Lower half of a spraying drone's body, 10,000 a year. Millimetres: x left, y aft of the rotor centre, z up from the ground.

- Six arm shanks, 36 wide, 40 high. Side joint faces (±201, ±215), swept 19°, z 574 front, 452 rear; ends (0, -376, 542), (0, 376, 484). M6 screws 28 and 56 inboard, in metal sleeves: barrel 10, flange 16.
- Leg seats (±161, -149, 520), (±178, 106, 424); M5 screws 23 fore and aft, in 8 mm sleeves.
- Openings: tank 300 x 210 at y -25; battery 196 x 138 at y 182.
- Pump module under z 530: M4 at (0 and ±100, -206), (±69, -174).
- Power board, z 546: (±56, -244), (±24, -168). Battery socket, z 452: (±27, 272).
- Cable grommets in the belly: 20 mm holes at (±30, -153).
- Upper half: 4.2 mm screws at (±92, -268), (±184, -25), (±50, 96), (±62, 290); 1 mm sealing tape. Round each arm shank, 1.5 mm tape.

Full thrust: 90 N m at side joints, 42 at ends. Rain and chemical mist.

One piece has to join six arms, four legs and two large openings, and at 10,000 a year a mould pays for that shape. I choose PA6-GF30 with a 3 mm wall that follows the outside everywhere, including the wells and bay walls.

Each arm shank lies between the two halves. If a side arm's whole moment hung on one screw, 28 mm from where the shank bears, it would carry 90 N m / 28 mm = 3.2 kN. On a sleeve flange's 122 mm² beyond its barrel that is 26 MPa, so the plastic can bear it. Holes of 10 and 8 mm take the metal sleeves, which keep the screws' preload off the nylon.

The wells under the front arms are deep, so webs lead their load into the skin. Thin ribs stiffen the belly and the floors beside the bays. Raised flats under the skin give the legs level seats.

The edge stops 0.35 mm short of the parting line, half the room for the squeezed tape. Two 3 mm holes drain the rear.

The part in build123d (millimetres):

```python
"""Frame bottom."""

import math
from build123d import *

DRAFT = 1
ROTOR_X, ROTOR_Y, NOSE_Y = 836, 434, 688
FRONT_Z, NOSE_Z, REAR_Z = 574, 542, 452
TAIL_Z = FRONT_Z + REAR_Z - NOSE_Z
SWEEP = 19
SIDE_ARM, END_ARM = 672, 312
SHANK_X = -66
SHANK_Y = 18
SHANK_Z = 20
ROOT_HOLES = [(-28, 0), (-56, 0)]
FOAM_SEATED = 0.7
FRAME_MID, FRAME_WALL, FRAME_R = (FRONT_Z + REAR_Z) / 2, 3, 14
FRAME_ROWS = [(-366, 32, NOSE_Z, 25, 25), (-336, 42, NOSE_Z, 27, 26), (-308, 62, 545, 33, 28), (-280, 118, 564, 31, 33), (-256, 162, FRONT_Z, 25, 42),
              (-238, 179, FRONT_Z, 25, 42), (-212, 190, FRONT_Z, 25, 42), (-180, 195, FRONT_Z, 25, 42), (-150, 195, 573, 25, 41), (-100, 195, 556, 28, 36)]
CENTRE_Y = -25
WELL_D, ROOT_LIMITER, LEG_LIMITER = 17, (6.6, 10, 16, 2), (5.5, 8, 12, 1)  # limiters: bore, barrel, flange and its thickness
TAPE_SEATED = 1.1
DRAINS = [(118, 225), (-118, 225)]
TANK_BAY, BATTERY_BAY = (-150, 150, -130, 80), (-98, 98, 113, 251)
BAYS = (TANK_BAY, 34), (BATTERY_BAY, 14)  # with their corner radii
SHELL_SCREWS = [(s * x, y) for x, y in ((92, -268), (184, CENTRE_Y), (50, 96), (62, 290)) for s in (1, -1)]
MASTS = [(165, -158), (-165, -158)]
MAST_Z = 602
BELLY_Z, BELLY_PORTS, PORT_D = 530, [(30, -153), (-30, -153)], 20
HATCH_BOX = (-87, 87, -268, -142)
HATCH_Z = 600.5
POWER_Z = 546
POWER_HOLES = [(s * x, y) for x, y in ((56, -244), (24, -168)) for s in (1, -1)]
SHOULDER_Z = 600
LEDGE_Z = 522
TANK_PADS = {SHOULDER_Z: [(165, -98), (-165, -98)], LEDGE_Z: [(86, 96), (-86, 96)]}
BATTERY_Z = 520
BATTERY_PADS = [(s * 112, y) for y in (132, 232) for s in (1, -1)]
PLUG_Y = 272
SOCKET_Z = 506
SOCKET_FOOT = 452
SOCKET_X = 27
CATCH_X = 134
CATCH_Y = 160
TRACK = 500
SKID_Z = 17
LEG_SPREAD = 160
LEG_LEAN = 10
LEG_SPLAY = 4
LEG_TOP = {-1: 520, 1: 424}
SOCKET_EARS = 23
BULKHEAD_Y = -226
HANGERS = [(x, BULKHEAD_Y + 20) for x in (100, 0, -100)]
GUSSETS_X = (69, -69)
GUSSET_Y = -174
ADD, CUT = Mode.ADD, Mode.SUBTRACT
FLAT = Location()
ALONG_X = Plane.YZ.location
MIDDLE = [(0, 0)]


def tan(degrees):
    return math.tan(math.radians(degrees))


def about_y(half):
    return half[::-1] + [(-x, y) for x, y in half]


def moved_in(points, z, inset):
    """The corners of an anticlockwise polygon whose sides are moved in by inset."""
    corners = []
    for a, b, c in zip(points[-1:] + points[:-1], points, points[1:] + points[:1]):
        m, n = (Vector(p[1] - q[1], q[0] - p[0]).normalized() for p, q in ((a, b), (b, c)))
        corners.append(Vector(*b, z) + (m + n) * (inset / (1 + m.dot(n))))
    return corners


def outline(points, z=0, r=0, inset=0):
    """Sketch of a polygon with round corners."""
    face = Face(Wire.make_polygon(moved_in(points, z, inset)))
    return face.fillet_2d(max(r - inset, 0.3), face.vertices()) if r else face


def corners_of(x0, x1, y0, y1):
    return [(x0, y0), (x1, y0), (x1, y1), (x0, y1)]


def prism(points, z0, z1, r=0, draft=DRAFT, inset=0, mode=ADD, on=FLAT):
    """Extrudes a polygon from z0 to z1; with draft it narrows toward z1."""
    if draft:
        loft([on * outline(points, z0, r, inset), on * outline(points, z1, r, inset + abs(z1 - z0) * tan(draft))], ruled=True, mode=mode)
    else:
        extrude(on * outline(points, z0, r, inset), z1 - z0, dir=Plane(on).z_dir, mode=mode)


def pad(x0, x1, y0, y1, z0, z1, r=0, draft=DRAFT, inset=0, mode=ADD, on=FLAT):
    prism(corners_of(x0, x1, y0, y1), z0, z1, r, draft, inset, mode, on)


def revolved(*profile, at=MIDDLE, mode=ADD, on=FLAT):
    """Revolves a sketch of (radius, height) points about each place."""
    shape = Solid.revolve(Face(Wire.make_polygon([(r, 0, z) for r, z in profile])), 360, Axis.Z)
    add([on * Pos(x, y) * Rot(0, 0, 37) * shape for x, y in at], mode=mode)


def boss(d, z0, z1, at=MIDDLE, draft=DRAFT, mode=ADD, on=FLAT):
    revolved((0, z0), (d / 2, z0), (d / 2 - abs(z1 - z0) * tan(draft), z1), (0, z1), at=at, mode=mode, on=on)


def arm_frame(x, y, z, heading, length):
    """At the joint face, x along the arm and z up."""
    return Pos(x, y, z) * Rot(0, 0, heading) * Pos(-length, 0, 0)


ARM_LENGTHS = (END_ARM, SIDE_ARM, SIDE_ARM) * 2
ARMS = [arm_frame(*at, length) for at, length in zip([(0, -NOSE_Y, NOSE_Z, -90), (ROTOR_X, -ROTOR_Y, FRONT_Z, -SWEEP), (ROTOR_X, ROTOR_Y, REAR_Z, SWEEP), (0, NOSE_Y, TAIL_Z, 90),
                                                      (-ROTOR_X, ROTOR_Y, REAR_Z, 180 - SWEEP), (-ROTOR_X, -ROTOR_Y, FRONT_Z, 180 + SWEEP)], ARM_LENGTHS)]
CORNERS = [(1, -1), (-1, -1), (1, 1), (-1, 1)]


def point(place, x=0, y=0, z=0):
    return [round(v, 4) for v in (place * Pos(x, y, z)).position]


def way(place, x=0, y=0, z=0):
    return [round(v, 6) for v in (place * Pos(x, y, z)).position - place.position]


def leg_axis(sx, sy):
    up = Vector(0, 0, 1).rotate(Axis.X, sy * LEG_SPLAY).rotate(Axis.Y, -sx * LEG_LEAN)
    return Vector(sx * TRACK / 2, CENTRE_Y + sy * LEG_SPREAD, SKID_Z), up


def on_leg(sx, sy, z):
    foot, up = leg_axis(sx, sy)
    return foot + up * ((z - foot.Z) / up.Z)


LEG_HEADS = [on_leg(sx, sy, LEG_TOP[sy]) for sx, sy in CORNERS]
ROOT_SCREWS = [point(arm, x, y) for arm in ARMS for x, y in ROOT_HOLES]
LEG_SCREWS = [(x, y + s * SOCKET_EARS, z) for x, y, z in LEG_HEADS for s in (1, -1)]
SEAM = FOAM_SEATED / 2
FRAME_END = -FRAME_ROWS[0][0]
FRAME_STATIONS = [FRAME_END * (k / 18 - 1) for k in range(37)]


def frame_row(y):
    """Half width, parting height, rise and fall at y, on smooth curves through the rows."""
    rows = FRAME_ROWS + [(-at, w, 2 * FRAME_MID - z, fall, rise) for at, w, z, rise, fall in reversed(FRAME_ROWS)]
    rates = [[(v - u) / (b[0] - a[0]) for u, v in zip(a, b)] for a, b in zip(rows, rows[1:])]
    slopes = [rates[0], *([2 * p * q / (p + q) if p * q > 0 else 0 for p, q in zip(a, b)] for a, b in zip(rates, rates[1:])), rates[-1]]
    k = sum(row[0] < y for row in rows[1:-1])
    h = rows[k + 1][0] - rows[k][0]
    t = (y - rows[k][0]) / h
    return [(1 + 2 * t) * (1 - t) ** 2 * a + t * (1 - t) ** 2 * h * p + t * t * (3 - 2 * t) * b + t * t * (t - 1) * h * q for a, b, p, q in zip(rows[k], rows[k + 1], slopes[k], slopes[k + 1])][1:]


def parting_z(y):
    return round(frame_row(y)[1], 1)


def boss_z(y):
    """Where the two shells' screw bosses meet."""
    return round(parting_z(y)) + 7


def frame_skin(side, inset):
    """The upper (1) or lower (-1) skin, moved in by inset and run on past the parting."""
    sections = []
    for y in FRAME_STATIONS:
        (w, mid, *highs), ahead, astern = frame_row(y), frame_row(y - 1), frame_row(y + 1)
        top = lambda row: row[1] + side * row[2 + (side < 0)]
        w -= inset * math.hypot(1, (astern[0] - ahead[0]) / 2)
        high = highs[side < 0] - inset * math.hypot(1, (top(astern) - top(ahead)) / 2)
        r = FRAME_R - inset
        flank = lambda h, less=0: (w - tan(4) * h - less, y, mid + side * h)
        left = [flank(-6 - inset), flank(high - r), flank(high - 0.4 * r), flank(high, 0.4 * r), flank(high, r)]
        right = [(-x, y, z) for x, _, z in reversed(left)]
        sections.append(Wire([Edge.make_line(*left[:2]), Edge.make_bezier(*left[1:]), Edge.make_line(left[-1], right[0]),
                              Edge.make_bezier(*right[:-1]), Edge.make_line(*right[-2:]), Edge.make_line(right[-1], left[0])]))
    return Solid.make_loft(sections)


def past_parting(side, lift=0.0):
    """All that lies on the other side of the frame's parting."""
    reach, line = 500, [Vector(-500, y, frame_row(y)[1] + side * lift) for y in (-FRAME_END - 15, *FRAME_STATIONS, FRAME_END + 15)]
    a, b, far = line[0], line[-1], FRAME_MID - side * reach
    rest = Wire.make_polygon([b, (-reach, reach, b.Z), (-reach, reach, far), (-reach, -reach, far), (-reach, -reach, a.Z), a], close=False)
    return Solid.extrude(Face(Wire([Edge.make_spline(line), *rest.edges()])), (2 * reach, 0, 0))


def frame_form(side, inset):
    """Skin, raised pads, bays and screw wells, all moved in by inset; a shell is the form less the form one wall further in."""
    with BuildPart() as raised:
        if side > 0:
            pads = [(52, MAST_Z, MASTS), (20, BATTERY_Z, BATTERY_PADS), (26, CATCH_Z, [(CATCH_X, CATCH_Y), (-CATCH_X, CATCH_Y)]), *((22, z, at) for z, at in TANK_PADS.items())]
            for d, z, places in pads:
                for x, y in places:
                    boss(d - 2 * inset, z - inset, parting_z(y) + 10, [(x, y)], -2)
            pad(*HATCH_BOX, HATCH_Z - inset, HATCH_Z - 12, 12, -3, inset)
            pad(-37, 37, PLUG_Y - 12, PLUG_Y + 12, SOCKET_Z - inset, SOCKET_Z - 24, 7, -3, inset)
        else:
            pad(-118, 118, BULKHEAD_Y, -137, BELLY_Z + inset, BELLY_Z + 20, 10, -3, inset)
            for x, y, z in LEG_HEADS:
                pad(x - 14, x + 14, y - SOCKET_EARS - 11, y + SOCKET_EARS + 11, z + inset, z + 33, 13, -1.5, inset)
    with BuildPart() as sunk:
        for end in (1, -1):
            z = parting_z(end * FRAME_END)
            pad(-80, 80, *sorted((end * (FRAME_END - 0.3), end * (FRAME_END + 20))), z - 12 * side, z + 40 * side, 0, -DRAFT, -inset)
        for bay, r in BAYS:
            z = parting_z(bay[2 + (side > 0)]) - 12 * side
            pad(*bay, z, z + 170 * side, r, -0.6, -inset)
        for x, y, z in ROOT_SCREWS:
            boss(WELL_D + 2 * inset, z + side * (SHANK_Z + FRAME_WALL - inset), z + side * 50, [(x, y)], -3)
        for x, y in SHELL_SCREWS if side > 0 else []:
            boss(8.5 + 1.4 * inset, boss_z(y) + FRAME_WALL - inset, boss_z(y) + 60, [(x, y)], -DRAFT)
    with BuildPart() as form:
        add(frame_skin(side, inset))
        add(raised.part, clean=False)
        add(sunk.part, clean=False, mode=CUT)
    return form.part


def root_windows():
    y, z = SHANK_Y + TAPE_SEATED - 0.2, SHANK_Z + TAPE_SEATED
    window = outline(about_y([(y - 0.1, z), (y + 0.15, 0), (y - 0.1, -z)]), -22)
    window = window.fillet_2d(9.3 + TAPE_SEATED, [corner for corner in window.vertices() if abs(corner.Y) > 1])
    with BuildPart() as windows:
        for arm in ARMS:
            extrude(arm * ALONG_X * window, 28, dir=way(arm, x=1))
    return windows.part


RIB = 0.8  # half the thickness of a rib's edge


def root_webs(side):
    """Webs that lead the side roots' bolt loads from their deep wells into the skin."""
    with BuildPart() as web:
        pad(-118, -6, -1.2, 1.2, SHANK_Z + 0.6, 46, draft=-0.6)
        split(bisect_by=Plane((SHANK_X, 0, SHANK_Z + 0.6), z_dir=(tan(24), 0, 1)))
    return [ARMS[k] * Rot(90 - 90 * side, 0, 0) * web.part for k in ((2, 4) if side > 0 else (1, 5))]


LID_Z = BATTERY_Z + 3
PLUG_SCREWS = [(SOCKET_X, PLUG_Y), (-SOCKET_X, PLUG_Y)]
CATCH_Z = LID_Z + 0.2
GUSSET_SCREWS = [(x, GUSSET_Y) for x in GUSSETS_X]
machined = True

with BuildPart() as inside:
    add(root_webs(-1))
    for x, y in SHELL_SCREWS:
        boss(8.4, boss_z(y), boss_z(y) - 55, [(x, y)], -0.6)
    boss(6.5, POWER_Z, BELLY_Z - 5, POWER_HOLES, -DRAFT)
    boss(7, SOCKET_FOOT, SOCKET_FOOT - 30, PLUG_SCREWS, -DRAFT)
    for x in (-80, 80):
        pad(x - RIB, x + RIB, -256, -120, BELLY_Z + 12, BELLY_Z - 5, draft=-0.6)
    for y, z, reach in ((-232, BELLY_Z + 11, 150), (-184, BELLY_Z + 11, 130), (96, 456, 130), (262, REAR_Z - 14, 130)):
        pad(-reach, reach, y - RIB, y + RIB, z, z - 20, draft=-0.6)
with BuildPart() as heads:
    for x, y in SHELL_SCREWS:
        boss(7.8, boss_z(y), boss_z(y) - 14, [(x, y)], -0.6)
with BuildPart() as holes:
    for x, y, z in ROOT_SCREWS if machined else []:
        boss(ROOT_LIMITER[1], z, z - 30, [(x, y)], 0)
    for x, y in SHELL_SCREWS:
        boss(3.6, boss_z(y) + 1, boss_z(y) - round(frame_row(y)[3]), [(x, y)], 0.55)
    for x, y, z in LEG_SCREWS:
        boss(LEG_LIMITER[1], z - 1, z + 5, [(x, y)], 0)
    boss(2.4, SOCKET_FOOT + 1, SOCKET_FOOT - 17, PLUG_SCREWS, 0.55)
    boss(3, REAR_Z - 30, REAR_Z - 18, DRAINS, 0)
    boss(2.4, POWER_Z + 1, POWER_Z - 11, POWER_HOLES, 0.55)
    boss(4.5, BELLY_Z - 1, BELLY_Z + 4, HANGERS + GUSSET_SCREWS, 0)
    boss(PORT_D, BELLY_Z - 1, BELLY_Z + 4, BELLY_PORTS, 0)
with BuildPart() as shell:
    add(frame_form(-1, 0))
    add(frame_form(-1, FRAME_WALL) - inside.part, clean=False, mode=CUT)
    add([past_parting(-1, SEAM), root_windows()], clean=False, mode=CUT)
    add(heads.part, clean=False)
    add(holes.part, clean=False, mode=CUT)

result = shell.part
```
